Floor of a delivery robot's base; 1,000 a year, indoors. Datum: midway between the drive wheels, x right, y forward; underside 85 mm above the floor.

- Casters: (±122,±163), four M6 each, 38 mm square.
- Suspension clevises: M6 at (±114,86), (±132,86).
- Rubber buffers that end the suspension's droop: 20 mm across, glued on top at (±123,46).
- Posts: M6 at (±178,±145).
- Battery 160 × 200 passes through the centre, plugs at (41,−100); cradle M5 at (±64,±115), strap M4 at (±16,±115).
- Skirt: inner face at x ±241, y ±246; M4 at (±62,±228), (±122,±218).
- Lidar: M4 at (±48,150), (±48,180).
- Boards, M3: 130 × 80 at (80,−173), 90 × 56 at (−112,178), 142 × 74 at (−82,−174).
- Cliff sensors: M3 at (±176,160), (±176,170); bodies 29 × 13 through (±174,−194), turned 40°, M3 37 apart.
- Cable grommet: 32 mm at (0,180).
- Wheels 140 × 45 at x ±170; brakes 84 across, out to x ±213. Suspension columns 36 wide at x ±123, y −66 to 25.

Worst load: 280 N up and 38 N m of twist at one clevis.

Everything bolts to one level, so the pan is a flat blank with no bends: 4 mm S355, laser-cut, then drilled, tapped, fitted with its clinched nuts and standoffs while the steel is bare, and powder-coated with the threads masked.

The outline stops 1 to 2 mm inside the skirt and so backs it all round. Battery, wheels, brakes and suspension columns share one stepped opening, with 6 mm radii at most corners. It clears the battery's sides by 1 mm and the brakes by about 3.5 mm, which leaves a strip about 22 mm wide at each flank.

The thickness gives an M4 thread 4/0.7 = 5.7 turns, so the M3 and M4 screws of skirt, lidar, strap and cliff sensors go straight into the plate. Casters, clevises and cradle carry more and get holes for self-clinching nuts, 8.7 mm for M6 and 6.4 mm for M5. Boards stand on clinched standoffs in 4.2 mm holes. The posts get plain 6.6 mm holes, as their threads are in the posts. Two pairs of slots leave bridges for cable ties.

CAD program (CadQuery, mm):

```python
"""Chassis pan; z = 0 is its underside, 85 above the floor."""

import math
import cadquery as cq

FULLNESS = 0.84
FLANK_DRAFT = 0.01
THICK = 4
NUT_HOLE = {3: 4.2, 4: 5.4, 5: 6.4, 6: 8.7}
STANDOFF_D = {3: 4.2, 4: 7.1, 6: 8.7}  # self-clinching standoffs, by thread
PAN_PLAN = (239, 245)
POSTS = [(x, y) for x in (178, -178) for y in (145, -145)]
SKIRT_LUGS = ((62, 228), (-62, 228), (122, 218), (-122, 218))
TRACK = 340
BRAKE_W = 17
ARM_X = 123
CLEVIS_Y = 86
CLEVIS_SCREW_X = 9
CASTERS = [(x, y) for y in (163, -163) for x in (122, -122)]
CASTER_PITCH = 38
CASTER_SCREWS = [(x + i * CASTER_PITCH / 2, y + j * CASTER_PITCH / 2) for x, y in CASTERS for i in (1, -1) for j in (1, -1)]
BATTERY_W = 160
BATTERY_L = 200
BATTERY_PLUG_X, PLUG_NOTCH = 41, (24, 26)  # its plugs pass through a notch in the pan
CRADLE_SCREWS = [(x, y) for x in (64, -64) for y in (115, -115)]
STRAP_SCREWS = [(x, y) for x in (16, -16) for y in (115, -115)]
LIDAR_Y = 170
LIDAR_FEET = [(x, LIDAR_Y + y) for x in (48, -48) for y in (-20, 10)]
CLIFF_AT = (176, 195, 130)
CLIFF_FEET_Y = (160, 170)
REAR_CLIFF_AT, REAR_CLIFF_TURN = (174, -194), 40
CLIFF_SIZE, CLIFF_PITCH = (29, 13, 13), 37
PAN_GROMMET = (0, 180)
GROMMET_HOLE = 32
BOARD_INSET = 5
POWER_AT, POWER_BOARD = (80, -173), (140, 90)
MOTION_AT, MOTION_BOARD = (-112, 178), (100, 66)
DRIVER_AT = (-82, -174)
DRIVER_PITCH = (142, 74)
PAN_TIES = {"right": (95, 208, 0), "left": (-25, 210, 0)}


def plan(half_width, half_length):
    """A rounded square of four Bezier quarters; its flanks have draft from y = 0."""
    outline = cq.Workplane("XY")
    for i, j in ((1, 1), (-1, 1), (-1, -1), (1, -1)):
        x, y = i * half_width, j * half_length
        poles = [(x, 0), (x * (1 - FLANK_DRAFT), FULLNESS * y), (FULLNESS * x, y), (0, y)]
        outline = outline.bezier(poles[::i * j])
    return outline.close()


def rounded_polygon(corners):
    """A plate through corners (x, y, radius)."""
    plate = cq.Workplane("XY").polyline([corner[:2] for corner in corners]).close().extrude(THICK)
    for x, y, radius in corners:
        plate = plate.edges(cq.selectors.NearestToPointSelector((x, y, THICK / 2))).fillet(radius)
    return plate


def rounded_rectangle(width, length, radius, centre, angle=0):
    return (
        cq.Workplane("XY")
        .transformed(offset=(*centre, 0), rotate=(0, 0, angle))
        .rect(width, length)
        .extrude(THICK)
        .edges("|Z")
        .fillet(radius)
    )


def symmetric(corners):
    """The right half of an outline, completed by its mirror image."""
    return [*corners, *((-corner[0], *corner[1:]) for corner in reversed(corners))]


def holes(points, d):
    """Cutters for equal round holes."""
    return cq.Workplane("XY").pushPoints(points).circle(d / 2).extrude(THICK)


def grid(centre, pitch):
    """The corners of a rectangular hole pattern."""
    return [(centre[0] + i * pitch[0] / 2, centre[1] + j * pitch[1] / 2) for i in (1, -1) for j in (1, -1)]


def board_holes(size, centre):
    return grid(centre, [side - 2 * BOARD_INSET for side in size])


def polar(centre, radius, angle):
    return centre[0] + radius * math.cos(math.radians(angle)), centre[1] + radius * math.sin(math.radians(angle))


def both_sides(points):
    return [(side * x, y) for side in (1, -1) for x, y in points]


CLEVIS_SCREWS = both_sides([(ARM_X + x, CLEVIS_Y) for x in (CLEVIS_SCREW_X, -CLEVIS_SCREW_X)])
SKIRT_SCREWS = [(x, way * y) for way in (-1, 1) for x, y in SKIRT_LUGS]
CLIFF_FEET = both_sides([(CLIFF_AT[0], y) for y in CLIFF_FEET_Y])
REAR_CLIFF_SCREWS = both_sides([polar(REAR_CLIFF_AT, way * CLIFF_PITCH / 2, REAR_CLIFF_TURN) for way in (1, -1)])
BASE_STANDOFFS = board_holes(POWER_BOARD, POWER_AT) + board_holes(MOTION_BOARD, MOTION_AT) + grid(DRIVER_AT, DRIVER_PITCH)

pan = plan(*PAN_PLAN).extrude(THICK)

x0, y0, x1, x2, x3 = BATTERY_W / 2 + 1, BATTERY_L / 2 + 4, TRACK / 2 - 26, TRACK / 2 + 27, TRACK / 2 + 29 + BRAKE_W
pan = pan.cut(rounded_polygon(symmetric([
    (x0, -y0, 1), (x0, -78, 6), (x2, -78, 6), (x2, -50, 6), (x3, -50, 6), (x3, 52, 6), (x2, 52, 6), (x2, 79, 6), (x1 + 2, 79, 4),
    (x1, 35, 6), (x0, 35, 6), (x0, y0, 1),
])))

pan = pan.cut(rounded_rectangle(PLUG_NOTCH[0], 2 * PLUG_NOTCH[1], 6, (BATTERY_PLUG_X, -y0)))
for side in (1, -1):
    centre = (side * REAR_CLIFF_AT[0], REAR_CLIFF_AT[1])
    pan = pan.cut(rounded_rectangle(CLIFF_SIZE[0] + 0.6, CLIFF_SIZE[1] + 0.6, 1, centre, side * REAR_CLIFF_TURN))

# Pairs of slots that leave a bridge for a cable tie; a tie is (x, y, angle of the cable)
for x, y, angle in PAN_TIES.values():
    pan = pan.cut(
        cq.Workplane("XY")
        .transformed(offset=(x, y, 0), rotate=(0, 0, angle))
        .rarray(1, 9, 1, 2)
        .slot2D(8, 4)
        .extrude(THICK)
    )

for points, d in ((CASTER_SCREWS + CLEVIS_SCREWS, NUT_HOLE[6]), (POSTS, 6.6), (CRADLE_SCREWS, NUT_HOLE[5]), (BASE_STANDOFFS, STANDOFF_D[3]),
                  (SKIRT_SCREWS + LIDAR_FEET + STRAP_SCREWS, 4), (CLIFF_FEET + REAR_CLIFF_SCREWS, 3), ([PAN_GROMMET], GROMMET_HOLE)):
    pan = pan.cut(holes(points, d))

result = pan
```
